- Inner member of a drawer slide, one on each side of a server tray; it also carries the parts of a lock.
- Datum: u from the tray's front, v from the rail's middle line, outward from the wall.
- Balls: 3 mm, two rows at v ±10.7, 4.2 outward.
- Wall: studs at u 77, 212, 382, 555, shoulder 4 x 1.1 mm, heads 7 mm; an M3 thread at u 405.
- Lock: studs for 3.5 mm holes at (108, 0), (458, 1.5), (518, 1.5), (488, -1.45). Plastic pegs at u 307, 327, 422, 442; rivets at 174, 184. Nothing may stand proud toward the wall.
- Room: 8 mm outward, u 30 to 650.
- Load: 185 N across the rail, tray pulled out.
- The rear end must find its way into the slide.
- 4,000 a year.

Each flange leans in and then out, so that the hollow between is the ball race. A brake can't reach into such a section 20 mm high, so the holes are punched in flat 1 mm galvanised strip and the section is roll formed. The bend has an inside radius of 1 mm, smaller than the ball's 1.5 mm, so each ball rests on the two flanks and not in the bottom.

Four keyholes with 7.4 mm entries drop over the stud heads. The rail then slides 6 mm, and one M3 screw locks it. Even if one stud took the whole 185 N, the sheet would see 185/(4 x 1) = 46 MPa.

Peg and rivet holes are countersunk on the wall side, so they end flush. Over the last 6 mm the flanges are cut away and the web narrows from 15 to 9 mm as a lead-in. Two small windows and three 3.4 mm holes complete it.

The model, in CadQuery:

```python
"""Rail."""

import math
import cadquery as cq

T = 1  # sheet, and the inside radius of its bends
SIDES = (-1, 1)
RAIL_FROM = 51
RAIL_TO = 648
RAIL_H = 20
RAIL_OUT = 6.5
RACE_BENDS, RACE_FLAT, RAIL_NOSE = (130, -80), 0.4, (6, 3)  # a race for 3 mm balls in each flange, and the rear end's lead-in
RAIL_STUDS, KEYHOLE, KEYHOLE_D, RAIL_SCREW = (77, 212, 382, 555), 6, (4.2, 7.4), 405
RAIL_HOLES, RAIL_WINDOWS, RAIL_WINDOW = (64, 230, 602), (246, 366), (7, 4.5)
KEEPER_RIVETS = (174, 184)
TAB_AT = 108
GUIDES_AT, GUIDE_PEG = (317, 432), 10
LOCK_AT = 488
PAWL_FROM_LOCK = 30
PAWL_V = 1.5
LOCK_COIL_V = -1.45
PEG_HOLE = 2.2
PEG_HEAD = 3.2


def polar(centre, r, angle):
    """The point at a distance and an angle from a centre."""
    a = math.radians(angle)
    return centre[0] + r * math.cos(a), centre[1] + r * math.sin(a)


def lock_studs():
    return [(LOCK_AT + s * PAWL_FROM_LOCK, PAWL_V) for s in SIDES] + [(LOCK_AT, LOCK_COIL_V)]


def rail_peg_seats():
    return [(u + s * GUIDE_PEG, 0) for u in GUIDES_AT for s in SIDES]


def rail_half():
    """Half the web and a flange: it leans in, then out, and the hollow between is the race."""
    web = RAIL_H / 2 - 2 * T
    lean, lip = RACE_BENDS[0], sum(RACE_BENDS)
    # centres of the two bends, and the angles at which the second one starts and ends
    first = (web, 2 * T)
    second = polar(polar(first, 3 * T, lean - 90), RACE_FLAT, lean)
    start, end = lean + 90, lip + 90
    inner, outer = polar(second, 2 * T, end), polar(second, T, end)
    length = (RAIL_OUT - inner[1]) / math.sin(math.radians(lip))
    return (
        cq.Workplane("YZ", origin=(RAIL_FROM, 0, 0))
        .moveTo(0, 0)
        .lineTo(web, 0)
        .threePointArc(polar(first, 2 * T, lean / 2 - 90), polar(first, 2 * T, lean - 90))
        .lineTo(*polar(second, T, start))
        .threePointArc(polar(second, T, (start + end) / 2), outer)
        .lineTo(*polar(outer, length, lip))
        .lineTo(*polar(inner, length, lip))
        .lineTo(*inner)
        .threePointArc(polar(second, 2 * T, (start + end) / 2), polar(second, 2 * T, start))
        .lineTo(*polar(first, T, lean - 90))
        .threePointArc(polar(first, T, lean / 2 - 90), (web, T))
        .lineTo(0, T)
        .close()
        .extrude(RAIL_TO - RAIL_FROM)
    )


def rail_nose(side, reach):
    """What is cut from a corner of the rear end."""
    (long, taper), web = RAIL_NOSE, RAIL_H / 2 - 2 * T - 0.5
    return [(RAIL_TO - long, side * web), (RAIL_TO, side * (web - taper)), (RAIL_TO, side * reach), (RAIL_TO - long, side * reach)]


half = rail_half()
rail = half.union(half.mirror("XZ"))
for s in SIDES:
    rail = rail.cut(cq.Workplane("XY").polyline(rail_nose(s, RAIL_H)).close().extrude(RAIL_OUT + 1))

rail = (
    rail.copyWorkplane(cq.Workplane("XY", origin=(0, 0, T)))
    .pushPoints([(u - KEYHOLE / 2, 0) for u in RAIL_STUDS])
    .slot2D(KEYHOLE + KEYHOLE_D[0], KEYHOLE_D[0])
    .cutThruAll()
    .pushPoints([(u - KEYHOLE, 0) for u in RAIL_STUDS])
    .circle(KEYHOLE_D[1] / 2)
    .cutThruAll()
    .pushPoints([(u, 0) for u in RAIL_WINDOWS])
    .rect(*RAIL_WINDOW)
    .cutThruAll()
    .pushPoints([(u, 0) for u in (*RAIL_HOLES, RAIL_SCREW)])
    .hole(3.4)
    .pushPoints([(TAB_AT, 0), *lock_studs()])
    .hole(3.5)
)

# For flush pegs and rivets, sunk from below.
rail = (
    rail.faces("<Z")
    .workplane(origin=(0, 0, 0))
    .pushPoints(rail_peg_seats())
    .cskHole(PEG_HOLE, PEG_HEAD, 90)
    .pushPoints([(u, 0) for u in KEEPER_RIVETS])
    .cskHole(3.4, 4.8, 90)
)

result = rail
```
